- Task: carry torque up past other gears in a servo, from a low mesh to a high one.
- Datum: top face of a 3.2 mm boss, z = 0, holding a fixed 1.5 mm steel pin. The gear rests here.
- Below the boss, from z = -2.7 down, a fixed hood reaches 3.8 mm from the axis.
- Low mesh: nylon pinion, 9 teeth, module 0.35, 20°, shift +0.4, axis 8.55 mm away, z = -4.3 to -1.1. This gear needs 40 teeth. A wheel turns below z = -4.3.
- High mesh: glass-filled nylon wheel, 29 teeth, module 0.45, 20°, shift -0.4, same axis, z = 5.5 to 8.8. This gear needs 9 teeth.
- Between the meshes, a 6.7 mm pinion turns on that same axis from z = -1.1.
- A fixed face at z = 9.5 limits it above; 0.35 mm of float is wanted.
- At stall it carries 58 mN m; top speed 542 rpm.
- 200,000 per year, greased.

The wheel has to run beside the hood, below the face that carries the gear. So the gear is hollow: a recess 8.3 mm wide and 1.4 mm deep clears the hood by 0.35 mm, and a 3.8 mm bore above it passes over the boss. A web of 1.1 mm joins the rim to the hub.

The wheel is 2 mm thick and at rest sits 0.6 mm clear of its neighbours above and below; float can take 0.35 mm of that and leave 0.25 mm. From it a 5.5 mm hub rises to the 9-tooth pinion. The total height of 12.85 mm leaves the 0.35 mm float.

Both partners are nylon, so this gear is acetal. The pinion's roots reach an estimated 57 MPa at stall, under acetal's 65 MPa yield but still to be tested.

It is moulded with three gates round the recess, and both tooth sets lie in one mould half. The 1.56 mm bore guides it over 8.85 mm, which keeps the low wheel from tilting.

CAD program (build123d, mm):

```python
"""Second gear; z = 0 is the wheel's underside, 3.7 mm below the brief's datum."""

import math
from collections import namedtuple
from build123d import *

LEAD_IN = 0.3  # chamfer on seats and spigots
Stage = namedtuple("Stage", "module pinion wheel pressure_angle shift pinion_addendum wheel_addendum clearance backlash")
STAGE_2 = Stage(0.35, 9, 40, 20, 0.4, 1.3, 0.7, 0.3, 0.09)
STAGE_3 = Stage(0.45, 9, 29, 20, 0.4, 1.3, 0.65, 0.25, 0.07)
GEAR_BORE = 1.56
END_PLAY, WHEEL_GAP = 0.35, 0.6  # each gear floats by the first; wheels that overlap stand the second apart
FIRST_Z = 23.2
FIRST_FACE = 1.1
SECOND_FACE, SECOND_RECESS_D, SECOND_RECESS_H, SECOND_WEB_D, SECOND_WEB_H = 2, 8.3, 1.4, 9.5, 2.5
SECOND_SKIRT_D, SECOND_SKIRT_H, SECOND_HUB_D, SECOND_HOLLOW_D, SECOND_HOLLOW_H = 6.2, 4.9, 5.5, 3.8, 3.7
THIRD_FACE = 3.3
OUTPUT_FACE = 6
SECOND_Z = FIRST_Z + FIRST_FACE + WHEEL_GAP
THIRD_Z = SECOND_Z + SECOND_FACE + WHEEL_GAP
THIRD_PINION_FACE = OUTPUT_FACE + WHEEL_GAP
THIRD_H = THIRD_PINION_FACE + THIRD_FACE
SECOND_HUB_H, SECOND_H = THIRD_Z + OUTPUT_FACE - SECOND_Z, THIRD_Z + THIRD_H + END_PLAY - SECOND_Z
ON_BASE = (Align.CENTER, Align.CENTER, Align.MIN)
FROM_TOP = (Align.CENTER, Align.CENTER, Align.MAX)


def level(z):
    return Plane.XY.offset(z)


def polar(radius, radians):
    return radius * math.cos(radians), radius * math.sin(radians)


def gear_plan(stage, teeth, shift, addendum, dedendum, thinning=0):
    """An involute spur gear with fully rounded roots; a tooth points along +x."""
    pressure, step = math.radians(stage.pressure_angle), 2 * math.pi / teeth
    pitch_r = stage.module * teeth / 2
    base_r, tip_r, root_r = pitch_r * math.cos(pressure), pitch_r + stage.module * addendum, pitch_r - stage.module * dedendum

    def roll(r):
        return math.sqrt(max((r / base_r) ** 2 - 1, 0))

    def half(rolled):
        """Half the angle that the tooth takes up where its involute has rolled so far."""
        return (math.pi / 2 + 2 * shift * math.tan(pressure) - thinning / stage.module) / teeth + math.tan(pressure) - pressure - rolled + math.atan(rolled)

    def flank(rolled, turn=0, side=1):
        return polar(base_r * math.hypot(1, rolled), turn + side * half(rolled))

    # the root's round touches both flanks; where it lies under the base circle it undercuts them
    round_r = 0
    for _ in range(20):
        round_r = base_r * (step / 2 - half(roll(root_r + round_r)))
    foot, tip = max(roll(root_r + round_r) - round_r / base_r, 0), roll(tip_r)
    rolls = [foot + (tip - foot) * math.sqrt(k / 6) for k in range(7)]
    with BuildLine() as tooth:
        for side in (-1, 1):
            Spline(*[flank(rolled, side=side) for rolled in rolls])
        ThreePointArc(flank(tip, side=-1), (tip_r, 0), flank(tip))
        ThreePointArc(flank(foot), polar(root_r, step / 2), flank(foot, step, -1))
    with BuildSketch() as plan:
        add(Face(Wire([place * edge for place in PolarLocations(0, teeth).local_locations for edge in tooth.edges()])))
    return plan.sketch


def pinion_plan(stage):
    return gear_plan(stage, stage.pinion, stage.shift, stage.pinion_addendum, stage.wheel_addendum + stage.clearance)


def wheel_plan(stage):
    return gear_plan(stage, stage.wheel, -stage.shift, stage.wheel_addendum, stage.pinion_addendum + stage.clearance, stage.backlash)


def mouth(d, size=LEAD_IN, down=False, mode=Mode.SUBTRACT):
    """The lead-in of a hole that runs up (or down) from the present places."""
    if down:
        Cone(d / 2, d / 2 + size, size, align=FROM_TOP, mode=mode)
    else:
        Cone(d / 2 + size, d / 2, size, align=ON_BASE, mode=mode)


web_r, skirt_r, hub_r = SECOND_WEB_D / 2, SECOND_SKIRT_D / 2, SECOND_HUB_D / 2
with BuildPart() as gear:
    with BuildSketch():
        add(wheel_plan(STAGE_2))
    extrude(amount=SECOND_FACE)
    with BuildSketch(Plane.XZ):
        Polygon((0, SECOND_FACE), (web_r, SECOND_FACE), (web_r - 0.1, SECOND_WEB_H), (skirt_r + 0.1, SECOND_WEB_H), (skirt_r, SECOND_SKIRT_H - 0.4),
                (hub_r, SECOND_SKIRT_H), (hub_r - 0.05, SECOND_HUB_H), (0, SECOND_HUB_H), align=None)
    revolve(axis=Axis.Z)
    with BuildSketch(level(SECOND_HUB_H)):
        add(pinion_plan(STAGE_3))
    extrude(amount=SECOND_H - SECOND_HUB_H)
    # hollow over the hood and the pin's boss
    Cone(SECOND_RECESS_D / 2 + 0.05, SECOND_RECESS_D / 2, SECOND_RECESS_H, align=ON_BASE, mode=Mode.SUBTRACT)
    Cone(SECOND_HOLLOW_D / 2 + 0.1, SECOND_HOLLOW_D / 2, SECOND_HOLLOW_H, align=ON_BASE, mode=Mode.SUBTRACT)
    Cylinder(GEAR_BORE / 2, SECOND_H, align=ON_BASE, mode=Mode.SUBTRACT)
    with Locations((0, 0, SECOND_HOLLOW_H)):
        mouth(GEAR_BORE)

result = gear.part
```
